This is the spinning top of a drone motor: it links the magnet can, the shaft and the propeller. Datum: the face that the propeller's hub lies on, z up, on the shaft's axis.

The hub's foot is 38 mm across, with M3 screws at (±6, ±14.5). The shaft is pressed in at 12.04 mm; its head, 15 mm wide and 1.8 thick, must lie below the datum and take the lift from this part alone. The steel can has an 86 mm bore from z −3 down to a ledge at z −5.5, and is bonded on. A wave washer of 12.2 x 18 mm needs a landing at z −9.2. Stationary coil ends reach z −7 between 59 and 78 mm diameter; inside them the stator's carrier reaches z −10.

Lift is 150 N, peak torque 7.6 N m, top speed 4,440 rpm. Make 1,200 a year.

Everything here is concentric, so one turned piece of 6061-T6 keeps can, shaft and hub true to each other. The screw holes are drilled next.

The disc tapers from 5.5 mm thick at the 38 mm hub seat to 2.5 mm at the rim, because the rim carries only the can and its torque. Its underside at z −5.5 clears the coils by 1.5 mm. In the middle a 38 mm boss goes down to z −8, still 2 mm above the carrier, and gives the M3 screws 8 mm of thread. An 18 mm nose goes on to z −9.2 for the wave washer.

The rim is 85.94 mm, a glue gap in the can's 86. Peak torque puts 7.6 / 0.043 = 177 N on 675 mm² of bond, or 0.26 MPa. Each hub screw sees about 120 N sideways. A 15.4 mm recess, 2 mm deep, sinks the shaft's head, which takes the lift.

The model, in CadQuery:

```python
"""Bell. The brief's datum, the face under the propeller's hub, lies at z = 68 here."""

import cadquery as cq


def four(x, y):
    return [(-x, -y), (x, -y), (x, y), (-x, y)]


STATOR_Z = 38
STATOR_H = 20
STATOR_TOP = STATOR_Z + STATOR_H
BEARING_BORE = 12
WAVE_D = 18
WAVE_H = 0.8
CAN_SEAT = 86
CAN_TOP = 65
BELL_UNDER, BELL_TOP, BELL_FLAT_D, BELL_HUB_D, BELL_HUB_Z, BELL_NOSE_Z = 62.5, 68, 38, 38, 60, STATOR_TOP + WAVE_H
SHAFT_HEAD_D = 15
SHAFT_HEAD_T = 2
GLUE = 0.06  # play of a bonded seat
HUB_SCREWS = four(6, 14.5)  # x and y of the M3 holes


def spin(points):
    """A round piece, from the (diameter, z) corners of half its section."""
    return (
        cq.Workplane("XZ")
        .polyline([(d / 2, z) for d, z in points])
        .close()
        .revolve(360, (0, 0, 0), (0, 1, 0))
    )


def make_bell_blank():
    rim, seat = CAN_SEAT - GLUE, BELL_TOP - SHAFT_HEAD_T
    return spin([(BEARING_BORE, BELL_NOSE_Z), (WAVE_D, BELL_NOSE_Z), (WAVE_D, BELL_HUB_Z), (BELL_HUB_D, BELL_HUB_Z), (BELL_HUB_D, BELL_UNDER), (rim, BELL_UNDER), (rim, CAN_TOP), (BELL_FLAT_D, BELL_TOP),
                 (SHAFT_HEAD_D + 0.4, BELL_TOP), (SHAFT_HEAD_D + 0.4, seat), (BEARING_BORE + 1, seat), (BEARING_BORE, seat - 0.5)])


bell = (
    make_bell_blank()
    .faces(">Z")
    .workplane(origin=(0, 0, BELL_TOP))
    .pushPoints(HUB_SCREWS)
    .hole(3)
)

result = bell
```
